This cover closes a round robot vacuum cleaner's underside, up to a deck at z 35.5 of radius 150.5 about (0, 4.5), with screw points at (±38, -96) and (±118, 80); all in mm from the floor and the robot's centre, front at -y. It leaves room for 54 x 16 wheels at (±108, 15) with arms out to x ±138.4 beside them, a caster sweeping 19 about (0, -81), 12 mm brush bearings at (±98, -68), a 71 x 37 battery at (24.5, -33.5) above a flush 77.8 x 43.8 hatch with screw ears of radius 5 at (-20.5, -47) and (69.5, -21), a switch at (118, 56), sensors at (±106, -90), drivers at (±125, -65.5) and (±109, 95), the cleaning head and bin behind y 10, and a 160 wide bumper skirt (foot at z 16) and rim tongues, moving 4 rearward. Charging pads lie at (±34, -76, 10); the robot's 26 N may slide on it over 15 mm sills, and 100,000 are needed yearly.

The cover is a thin shell full of openings that also has to slide over sills. At 100,000 a year it is injection moulded in PC-ABS, which is tough, with a 2.5 mm wall. It parts at the rim, and the nose and notches lean 3° where the mould's halves shut on each other.

- **Ramp:** beside the bumper's skirt the belly rises at about 23° from z 10 to 28, so an edge lifts the robot. Behind the skirt the nose is bevelled for the same reason.
- **Skids:** 2.2 mm wide ribs at x ±24 come down to z 4 beside the caster and to 5.8 ahead of the cleaning head. They carry both over the sill.
- **Screws:** four wells bring the heads up to a 2.5 mm floor against the deck, so short screws do.
- **Brushes:** shallow cones around the spindles give the brush arms room above the belly's lowest level.

The part in build123d (millimetres):

```python
"""Bottom cover."""

from functools import cache
from math import atan2, degrees, radians, tan
from build123d import *

SIDES = (1, -1)  # left, right
WALL = 2.5
THIN = 2
DRAFT, SLIGHT, SHUT = 1, 0.6, 3  # degrees; the last where the mould's halves shut on each other
GATE_SUNK = 0.8  # room for the stub of a gate
DRIVER_HOLE = 7.4
BOSS = 6.4
CLEAR = 3.2
BODY_R = 160
DECK = 35.5
DECK_R = 150.5
DECK_Y = 4.5
BELLY_Z, BELLY_R, BELLY_Y, KNEE_Z, BELLY_WALL = 10, 126, 28, 28, WALL
SHELL_POSTS = [(s * x, y) for x, y in ((62, -123), (125, -65.5), (109, 95)) for s in SIDES]
COVER_SCREWS = [(s * x, y) for x, y in ((38, -96), (118, 80)) for s in SIDES]
SKID_X, SKIDS = (23, 25.2), ([(-99, 11.5), (-82, 4), (-70, 4), (-56, 11.5)], [(-7, 10.5), (8.8, 5.8), (8.8, 10.5)])  # they lift caster and guard over a sill
BUMPER_TRAVEL = 4
RETAINER_Z = 33.3
APRON, APRON_HALF = [(27.5, 14.5), (22, 29), (16, 44.5)], 80
TONGUE_X = (82, 95)
TONGUE_Y = -109
END_TONGUE_Y = (-21.5, -10.5)
CASE_X = 119
ARM_INNER = CASE_X - THIN
BRUSH_X = 98
BRUSH_Y = -68
DISH_R, DISH_TOP_R, DISH_Z = 33, 11, 22
BULKHEAD_Y = 65
HEAD_OPENING_X = 95.3
SADDLE_END = -90.5
GUARD_FRONT = 10
BIN_HALF = 100
CASTER_Y = -81
CASTER_WELL_R = 22.5
BATTERY = (71, 37, 37)
BATTERY_AT = (24.5, -33.5)
BAY = (BATTERY[0] + 7.2, BATTERY[1] + 7.2)
HATCH_SCREWS = [(-20.5, -47), (69.5, -21)]
HATCH_EAR = 5
CLIFF_SENSORS = [(34, -131), (106, -90)]
CLIFF_SIZE = (14, 7)
PADS = [(s * 34, -76) for s in SIDES]
PAD_TAB = 6
PAD_LEG_Y = 9.7
SWITCH_AT = (118, 56)
SWITCH_Z = 19.5


def level(z):
    return Plane.XY.offset(z)


def both(points):
    return [(s * x, y) for s in SIDES for x, y in points]


def patch(x0, x1, y0, y1, radius=0.3, mode=Mode.ADD):
    """A rounded rectangle between four edges."""
    with Locations(((x0 + x1) / 2, (y0 + y1) / 2)):
        RectangleRounded(abs(x1 - x0), abs(y1 - y0), radius, mode=mode)


def bosses(points, z0, z1, d=BOSS, mode=Mode.ADD):
    """Round posts that taper from z0 to z1."""
    with BuildSketch(level(z0)) as rounds:
        with Locations(*points):
            Circle(d / 2)
    extrude(rounds.sketch, z1 - z0, taper=SLIGHT, mode=mode)


def holes(points, z0, z1, d):
    """Straight holes, formed by core pins."""
    with BuildSketch(level(z0)) as rounds:
        with Locations(*points):
            Circle(d / 2)
    extrude(rounds.sketch, z1 - z0, mode=Mode.SUBTRACT)


def across(profile, x0, x1, z0, z1, mode=Mode.ADD, lean=SLIGHT):
    """A side profile in y and z, drawn from x0 to x1; its flanks lean in from z0 to z1."""
    with BuildPart() as form:
        extrude(profile.moved(Plane.YZ.offset(x0 - 1).location), x1 - x0 + 2, dir=(1, 0, 0))
        with BuildSketch(level(z0)):
            patch(x0, x1, -BODY_R, BODY_R, 1)
        extrude(amount=z1 - z0, taper=lean, mode=Mode.INTERSECT)
    add(form.part, mode=mode)


def cliff_places():
    """Each sensor lies along the rim, its ear towards the middle."""
    return [Pos(x, y) * Rot(0, 0, degrees(atan2(y - DECK_Y, x)) + (-90 if x > 0 else 90)) for x, y in both(CLIFF_SENSORS)]


@cache
def belly(skin=0.0):
    """The bottom cover's outer form, or what lies that far inside it."""
    with BuildPart() as form:
        for z, r, y in ((BELLY_Z + skin, BELLY_R - 0.55 * skin, BELLY_Y - 0.4 * skin), (KNEE_Z + 0.75 * skin, DECK_R - 0.15 - skin, DECK_Y), (DECK + skin, DECK_R - skin, DECK_Y)):
            with BuildSketch(level(z)):
                with Locations((0, y)):
                    Circle(r)
        loft(ruled=True)
        if skin == BELLY_WALL:
            fillet(form.edges().filter_by(Plane.XY).sort_by(Axis.Z)[1], WALL)
        with Locations(*[(s * BRUSH_X, BRUSH_Y, BELLY_Z - 1 + skin) for s in SIDES]):  # dishes of the side brushes
            Cone(DISH_R + 2 + skin / 4, DISH_TOP_R + skin / 4, DISH_Z - BELLY_Z + 1, align=(Align.CENTER, Align.CENTER, Align.MIN), mode=Mode.SUBTRACT)
        bosses(COVER_SCREWS, BELLY_Z - 1, DECK - BELLY_WALL + skin, 7.5 + 1.6 * skin, Mode.SUBTRACT)
        with BuildSketch(level(BELLY_Z - 1)):  # recess of the master switch
            with Locations(SWITCH_AT):
                RectangleRounded(23 + 1.6 * skin, 17 + 1.6 * skin, 1 + skin)
        extrude(amount=SWITCH_Z - BELLY_Z + 1 + 0.8 * skin, taper=DRAFT, mode=Mode.SUBTRACT)
        with BuildSketch(level(BELLY_Z - 1)):  # the bin's bay
            patch(-BIN_HALF - 0.8 - skin, BIN_HALF + 0.8 + skin, BULKHEAD_Y - 0.3 - skin, 2 * BODY_R, 1 + skin)
        extrude(amount=DECK, taper=SLIGHT, mode=Mode.SUBTRACT)
    return form.part


def hatch_outline(grow=0.0):
    with BuildSketch() as plan:
        with Locations(BATTERY_AT):
            RectangleRounded(BAY[0] - 0.4 + 2 * grow, BAY[1] - 0.4 + 2 * grow, 4 + grow)
        for x, y in HATCH_SCREWS:
            SlotCenterPoint(((x + BATTERY_AT[0]) / 2, y), (x, y), 2 * (HATCH_EAR + grow))
    return plan.sketch


def tongue_notches():
    """The bumper's tongues slide in these notches of the bottom cover's rim."""
    with BuildPart() as notches:
        with BuildSketch(level(RETAINER_Z - 0.1)):
            patch(-TONGUE_X[1] - 1.2, TONGUE_X[1] + 1.2, -BODY_R, TONGUE_Y + BUMPER_TRAVEL + 1.2)
            patch(-BODY_R, BODY_R, END_TONGUE_Y[0] - 2, END_TONGUE_Y[1] + BUMPER_TRAVEL + 1.2)
        extrude(amount=WALL, taper=-SHUT)
    return notches.part


def apron_room():
    """What the apron and its travel take from the bottom cover's nose; the edge behind it is bevelled, so that sills slide under."""
    (foot, setback), low = APRON[-1], BELLY_Z - 1
    with BuildPart() as room:
        with BuildSketch(level(low)):
            patch(-APRON_HALF - 2.2, APRON_HALF + 2.2, -BODY_R, BRUSH_Y, 2)
        extrude(amount=DECK - low, taper=SHUT)
        with Locations((0, setback + THIN + BUMPER_TRAVEL + 0.7)):
            add(turned((0, low), (BODY_R - foot + low, low), (BODY_R, foot), (BODY_R + (DECK - foot) * tan(radians(SHUT)), DECK), (0, DECK)), mode=Mode.SUBTRACT)
    return room.part


def turned(*profile):
    with BuildPart() as part:
        with BuildSketch(Plane.XZ):
            Polygon(*profile, align=None)
        revolve(axis=Axis.Z)
    return part.part


with BuildPart() as cover:
    add(belly())
    for points in SKIDS:
        with BuildSketch(mode=Mode.PRIVATE) as skid:
            Polygon(*points, align=None)
        for s in SIDES:
            across(skid.sketch_local, *sorted(s * x for x in SKID_X), BELLY_Z + 2, 0)
    add(belly(BELLY_WALL), mode=Mode.SUBTRACT)
    with BuildSketch(level(BELLY_Z - 1)):  # openings for the caster, a driver to the shell's screws, the wheels and the cliff sensors
        for places, r in (([(0, CASTER_Y)], CASTER_WELL_R), (SHELL_POSTS[2:], DRIVER_HOLE / 2)):
            with Locations(*places):
                Circle(r)
        for s in SIDES:
            patch(s * 98.5, s * (ARM_INNER + 1), -26.5, 41, 2)
            Polygon(*[(s * x, y) for x, y in ((114, -50.8), (136, -50.8), (138.8, -42), (139.8, 10), (139.8, 31), (114, 31))][::s], align=None)
        with Locations(*cliff_places()[1::2]):
            RectangleRounded(CLIFF_SIZE[0] + 1, CLIFF_SIZE[1] + 1, 2)
    extrude(amount=KNEE_Z + 3 - BELLY_Z, taper=SLIGHT, mode=Mode.SUBTRACT)
    with BuildSketch(level(BELLY_Z - 1)):
        patch(SADDLE_END - 3, HEAD_OPENING_X + 0.2, GUARD_FRONT - 0.8, BODY_R, 2)
    extrude(amount=DECK, taper=SLIGHT, mode=Mode.SUBTRACT)
    with BuildSketch(level(BELLY_Z - 1)):
        add(hatch_outline(0.25))
        with Locations(HATCH_SCREWS[1]):  # room for the stub of the hatch's gate
            patch(0, HATCH_EAR + GATE_SUNK, -1.8, 1.8, 0.5)
        for x, y in PADS:
            for s in SIDES:
                patch(x - PAD_TAB / 2 - 0.2, x + PAD_TAB / 2 + 0.2, y + s * (PAD_LEG_Y - 0.3), y + s * (PAD_LEG_Y + 1))
    extrude(amount=BELLY_WALL + 2, mode=Mode.SUBTRACT)
    with BuildSketch(level(SWITCH_Z - 1)):  # panel cut-out of a KCD1 rocker switch
        with Locations(SWITCH_AT):
            Rectangle(19.1, 12.8)
    extrude(amount=4, mode=Mode.SUBTRACT)
    add(tongue_notches(), mode=Mode.SUBTRACT)
    add(apron_room(), mode=Mode.SUBTRACT)
    holes(both([(BRUSH_X, BRUSH_Y)]), DISH_Z - 1, DISH_Z + 3, 14)
    holes(COVER_SCREWS, DECK - 3, DECK, CLEAR)

result = cover.part
```
